Our wafer aligner's spindle turns a vacuum chuck at 60 rpm and brings it suction, 60 kPa, through passages at least 2 mm wide. Heights in mm from the base's top face.

- Chuck: 12 H7 bore from -17.5 to -2, with a 0.9 mm screen at its end; O-ring 9×1.5 at -7; M3 set screw at -13.5.
- Bearings: 6802 from -25 to -20; 6901 from -74 to -68, held by a 3 mm spacer and an M10×0.75 nut, 5 high.
- Two 15 mm lip seals of polymer-filled PTFE for soft shafts, run dry, at -29 and -63; between them the housing's bore is 17, with the suction port at -45.
- Pulley: 8 mm bore from -98 to -83; M3 set screws at -87.5, one in line with the chuck's. It brings 1.35 N m and 50 N belt pull.

For new seals the spindle lifts out upward by hand. Clean air; 150 a year.

Suction has to enter a turning shaft between two dry seals, and the shaft must still lift out by hand. It is turned from stainless 303, which needs no coating under the lips. The journals and the seals' track are then ground.

From the upper bearing down, the main diameters fall: 15.01 in the bearing, 14.96 for the track, 11.99 in the lower bearing, then M10 and 7.98. With pulley and nut off, everything below that bearing passes up through the seals. A 17.5 collar carries the chuck and bears on the upper inner ring.

A 5 mm bore meets a 3 mm cross hole in a ring channel, so the port is open at every angle. The channel's edges slope at 20° because they slide past the upper lip at assembly.

The tail's two flats, 6.8 apart, take a set screw and a 7 mm spanner. Torsion there is 16 × 1350 / (π × 6.8³) = 22 MPa.

The part in OpenSCAD (millimetres):

```openscad
// Spindle. Hollow down to the ring channel amid the seals' track

$fn = 96;

NUT_THREAD = 10;
EDGE = 0.3;
LEAD_IN = 0.5;
SLIP = 0.02;
PORT_D = 3;
CHUCK_HUB_Z = -17.5;
CHUCK_SET_Z = -13.5;
NOSE_D = 12;
NOSE_Z = -3;
NOSE_SEAL_Z = -7;
COLLAR_D = 17.5;
TAIL_D = 8;
SPINDLE_BORE = 5;
FLAT_W = 5;
FLAT_DEPTH = 0.6;
JOURNAL_FIT = 0.01;
// the grinding wheel's run-outs, and 60 degree centres
UNDERCUT_W = 1;
UNDERCUT_DEPTH = 0.25;
TAIL_CENTRE_D = 3.2;
NOSE_CENTRE_D = 6;
UPPER_BEARING = [15, 24, 5];  // 6802: bore, outside, width; both have C3 play, shields and cleanroom grease
UPPER_Z = -25;
LOWER_BEARING = [12, 24, 6];  // 6901
LOWER_Z = -74;
PORT_Z = -45;
CHANNEL_D = 13;
CHANNEL_W = 4;
GLAND_W = 2;
STATIC_GLAND = 1.25;
SEAL_RAMP = 20;  // angle of the seals' lead-ins
SPACER_H = 3;
NUT_H = 5;
THREAD_RELIEF_D = 8.8;
THREAD_RELIEF_W = 1.5;
COLLAR_Z = UPPER_Z + UPPER_BEARING[2];
JOURNAL_TOP_Z = LOWER_Z + LOWER_BEARING[2];
JOURNAL_END_Z = LOWER_Z + EDGE;
SPINDLE_BORE_Z = PORT_Z - CHANNEL_W / 2;
SPACER_Z = LOWER_Z - SPACER_H;
TAIL_Z = SPACER_Z - NUT_H - 1;
UPPER_JOURNAL = UPPER_BEARING[0] + JOURNAL_FIT;  // k6
LOWER_JOURNAL = LOWER_BEARING[0] - JOURNAL_FIT;  // g6: the nut clamps this ring, and without the nut the spindle lifts out by hand
SEAL_D = 15;
TRACK_D = SEAL_D - 2 * SLIP;  // within h9; the upper bearing slides over it
PULLEY_W = 7;
PULLEY_HUB_H = 7;
DISC_T = 1;
DISC_Z = TAIL_Z - DISC_T;
PULLEY_Z = DISC_Z - PULLEY_HUB_H - PULLEY_W;
PULLEY_SET_H = PULLEY_W + PULLEY_HUB_H / 2;
PULLEY_SET_Z = PULLEY_Z + PULLEY_SET_H;
EPS = 0.01;

nose = NOSE_D - SLIP;
tail = TAIL_D - SLIP;


// A blind hole down from the origin, with the drill's point below its depth.
module drilled(d, depth) {
    rotate_extrude()
        polygon([[0, -depth - 0.3 * d], [d / 2, -depth], [d / 2, EPS], [0, EPS]]);
}

module centred(d) {
    h = d / 2 / tan(30);
    translate([0, 0, -h])
        cylinder(h = h + EPS, r1 = 0, r2 = (h + EPS) * tan(30));
}

// One diameter of a turned half section, with chamfers at its low and high ends.
module step(d, z0, z1, low = 0, high = 0) {
    r = d / 2;
    polygon([
        [0, z0], [r - low, z0], [r, z0 + low],
        [r, z1 - high], [r - high, z1], [0, z1]
    ]);
}

module groove(root_d, z, width) {
    translate([root_d / 2, z - width / 2])
        square([root_d / 2, width]);
}

function ramp_length(depth) = depth / tan(SEAL_RAMP);

// A cone that leads a seal's lip from z onto the shaft above (side 1) or below (-1).
module shaft_ramp(d, z, depth, side) {
    r = d / 2;
    end = z + side * ramp_length(depth);
    polygon([
        [r - depth, z], [r - depth, z - side * EPS], [r + EPS, z - side * EPS],
        [r + EPS, end], [r, end]
    ]);
}

module section() {
    difference() {
        union() {
            step(nose, CHUCK_HUB_Z, NOSE_Z, high = LEAD_IN);
            step(COLLAR_D, COLLAR_Z, CHUCK_HUB_Z, high = EDGE);
            step(UPPER_JOURNAL, UPPER_Z, COLLAR_Z);
            step(TRACK_D, JOURNAL_TOP_Z, UPPER_Z);
            step(LOWER_JOURNAL, JOURNAL_END_Z, JOURNAL_TOP_Z, low = EDGE);
            step(NUT_THREAD, TAIL_Z, JOURNAL_END_Z, low = LEAD_IN);
            step(tail, PULLEY_Z, TAIL_Z, low = LEAD_IN);
        }
        groove(NOSE_D - 2 * STATIC_GLAND, NOSE_SEAL_Z, GLAND_W);
        shaft_ramp(TRACK_D, JOURNAL_TOP_Z, LEAD_IN, 1);
        groove(CHANNEL_D, PORT_Z, CHANNEL_W);
        for (side = [1, -1])
            shaft_ramp(TRACK_D, PORT_Z + side * CHANNEL_W / 2, (TRACK_D - CHANNEL_D) / 2, side);
        groove(THREAD_RELIEF_D, JOURNAL_END_Z - THREAD_RELIEF_W / 2, THREAD_RELIEF_W);
        for (u = [
            [NOSE_D, CHUCK_HUB_Z, 1],
            [UPPER_BEARING[0], COLLAR_Z, -1],
            [LOWER_BEARING[0], JOURNAL_TOP_Z, -1]
        ])
            groove(u[0] - 2 * UNDERCUT_DEPTH, u[1] + u[2] * UNDERCUT_W / 2, UNDERCUT_W);
    }
}

module spindle() {
    difference() {
        rotate_extrude() section();
        translate([0, 0, NOSE_Z]) {
            drilled(SPINDLE_BORE, NOSE_Z - SPINDLE_BORE_Z);
            centred(NOSE_CENTRE_D);
        }
        translate([0, 0, PULLEY_Z])
            rotate([180, 0, 0])
                centred(TAIL_CENTRE_D);
        translate([0, 0, PORT_Z])
            rotate([0, 90, 0])
                cylinder(d = PORT_D, h = 2 * CHANNEL_D, center = true);
        // Flats for the set screws; a 7 mm spanner on the tail's pair holds against the nut
        for (f = [
            [NOSE_D, CHUCK_SET_Z, 1],
            [TAIL_D, PULLEY_SET_Z, 1],
            [TAIL_D, PULLEY_SET_Z, -1]
        ])
            translate([f[2] * (f[0] - FLAT_DEPTH), 0, f[1]])
                cube([f[0], f[0], FLAT_W], center = true);
    }
}

spindle();
```
